A survey vehicle is trimmed to float level by adding or removing small weights under its two hulls, in fresh or salt water. Ten pieces are fitted for fresh water and seawater takes 18 more, so 28 are needed a year.

- One piece should change the weight in water by no more than 100 g.
- Pieces stack on two M5 studs that run parallel to the hull. The studs stand 114.5 from the hull's axis, 20 degrees either side of a common middle line.
- The studs stick out 55 from their frame. A 2.5 nut at the root and a lock nut of about 6 at the end take part of that.
- One pair of studs must hold at least 0.85 kg, weighed in water.
- The hull's radius is 100, and the fairing's inside lies at 130 from the same axis.
- Pieces are handled wet, often with cold hands, and stay in seawater for days.

The space is a curved gap between 100 and 130, so the piece is an arc from 102 to 127, spanning 64 degrees. That clears hull and fairing and uses most of the height.

Stainless 316 needs no paint in seawater and, at 8 g/cm3, loses only an eighth of its weight under water. At 4 thick the piece has about 12.5 cm3: 100 g in air, 88 g in water. The studs leave 55 - 2.5 - 6 = 46.5 mm, so eleven pieces fit, or 0.97 kg.

Laser cutting gives outline and both 5.5 holes in one go, and every piece is the same, so any of them fits any seat. The corners are rounded to 4 and the edges tumbled, for wet hands. Passivation removes the traces of cutting that would start rust.

The part in FreeCAD (millimetres):

```python
"""Trim weight."""

import math

import FreeCAD as App
import Part
from FreeCAD import Vector

CLEAR = {2: 2.4, 3: 3.4, 4: 4.5, 5: 5.5, 6: 6.6, 8: 9}
UP = Vector(0, 0, 1)
BOTH = (-1, 1)


def ring_of(radius, count, first=0, z=0):
    """Points evenly round the z axis."""
    return [Vector(radius * math.cos(a), radius * math.sin(a), z) for k in range(count) for a in [math.radians(first + 360 * k / count)]]


TRIM_RADII = (102, 127)
TRIM_HALF_ANGLE = 32
TRIM_THICK = 4
TRIM_CORNER = 4
TRIM_STUD_R = sum(TRIM_RADII) / 2
TRIM_STUD_ANGLE = 20
TRIM_HOLES = [ring_of(TRIM_STUD_R, 1, s * TRIM_STUD_ANGLE)[0] for s in BOTH]


def trim_weight_plan():
    """About the hull's axis, x through its middle."""
    inner, outer = [[ring_of(r, 1, s * TRIM_HALF_ANGLE)[0] for s in BOTH] for r in TRIM_RADII]
    edges = [
        Part.Arc(outer[0], Vector(TRIM_RADII[1], 0, 0), outer[1]).toShape(),
        Part.LineSegment(outer[1], inner[1]).toShape(),
        Part.Arc(inner[1], Vector(TRIM_RADII[0], 0, 0), inner[0]).toShape(),
        Part.LineSegment(inner[0], outer[0]).toShape(),
    ]
    return Part.Face(Part.Wire(edges))


part = trim_weight_plan().extrude(UP * TRIM_THICK)

# the four upright corner edges
corners = [e for e in part.Edges if abs(e.CenterOfMass.z - TRIM_THICK / 2) < 0.001]
part = part.makeFillet(TRIM_CORNER, corners)

for p in TRIM_HOLES:
    part = part.cut(Part.makeCylinder(CLEAR[5] / 2, TRIM_THICK + 2, p - UP, UP))

result = part
Part.show(result)
```
